- Ends a string of three AA cells in a toy: touches one cell's pole and takes a soldered lead of 1.1 mm on the far side of the bay's floor.
- Datum: the bay's floor, below the cell's axis.
- Cell axis 7.3 mm up; its plus pole is 5.1 across. At one of the two places a coil spring 5 across is soldered on instead.
- Bay wall 7.4 to one side; the next contact starts 8.3 to the other and must not be touched.
- Floor 1.3 thick, with a slot 3.4 wide and 0.9 long.
- Two lips, 2.3 high, stand 5.4 to each side of the axis, with a 0.6 gap to the end wall.
- Must not fall out before the cells go in.
- 4.5 N from the spring, 1.1 A at most, chance of leaking cells.
- 200,000 a year.

A flat plate with one tag does all of it: contact, fixing and solder point. The plate is 12.8 wide and 11 high, so it covers the whole pole at 7.3 up. Its edges reach 1 mm behind each lip, yet stay 1.9 from the next contact.

It is 0.5 thick, to slip into the 0.6 gap; the end wall backs it against the spring's 4.5 N. The tag is 3.2 wide, passes the floor's slot and is bent over behind it with a 0.3 inside radius. That locks the plate in without glue or a rivet. A 1 mm hole near its end helps to anchor the soldered lead. Beside that hole 1.1 mm² of metal remains, plenty for 1.1 A.

Mild steel bends this tightly without cracking and is cheap to stamp. Nickel plating keeps it solderable and slows corrosion if a cell leaks.

The part in build123d (millimetres):

```python
"""Terminal contact."""

import math
from build123d import *

def flipped(points):
    return [(-p[0], *p[1:]) for p in reversed(points)]


def both(points):
    """A whole symmetric outline from its half at +x."""
    return points + [p for p in flipped(points) if p[0]]


BAY_WALL = 1.3
CONTACT_T, CONTACT_H, CONTACT_EDGE, CONTACT_TAG = 0.5, 11, 6.4, 3.2
TERMINAL_TAG_L = 5
TAG_RADIUS = 0.3
CUT = Mode.SUBTRACT


def contact_outline(half, long):
    """A plate with a tag that passes the bay's floor."""
    return both([(CONTACT_TAG / 2, -long), (CONTACT_TAG / 2, 0), (half, 0), (half, CONTACT_H)])


def terminal_outline():
    return contact_outline(CONTACT_EDGE, TERMINAL_TAG_L)


CONTACT_CORNER = 0.3
TAG_HOLE = 1
TAG_HOLE_AT = (0, 1.6 - TERMINAL_TAG_L)
TAG_BEND, TAG_ARC = BAY_WALL + 0.02 - TAG_RADIUS, math.pi / 2 * (TAG_RADIUS + CONTACT_T / 2)


def contact_blank(points, hole, at):
    with BuildPart() as blank:
        with BuildSketch() as plan:
            Polygon(*points, align=None)
            fillet(plan.vertices(), CONTACT_CORNER)
            with Locations(at):
                Circle(hole / 2, mode=CUT)
        extrude(plan.sketch, CONTACT_T)
    return blank.part


blank = contact_blank(terminal_outline(), TAG_HOLE, TAG_HOLE_AT)

fold = Axis((0, -TAG_BEND, CONTACT_T + TAG_RADIUS), (-1, 0, 0))
tag = Pos(0, TAG_ARC) * blank.split(Plane.XZ.offset(TAG_BEND + TAG_ARC), Keep.TOP)
with BuildPart() as plate:
    add(blank.split(Plane.XZ.offset(TAG_BEND), Keep.BOTTOM))
    with BuildSketch(Plane.XZ.offset(TAG_BEND)) as section:
        Rectangle(CONTACT_TAG, CONTACT_T, align=(Align.CENTER, Align.MIN))
    revolve(section.sketch, fold, 90)
    add(tag.rotate(fold, 90))

result = plate.part
```
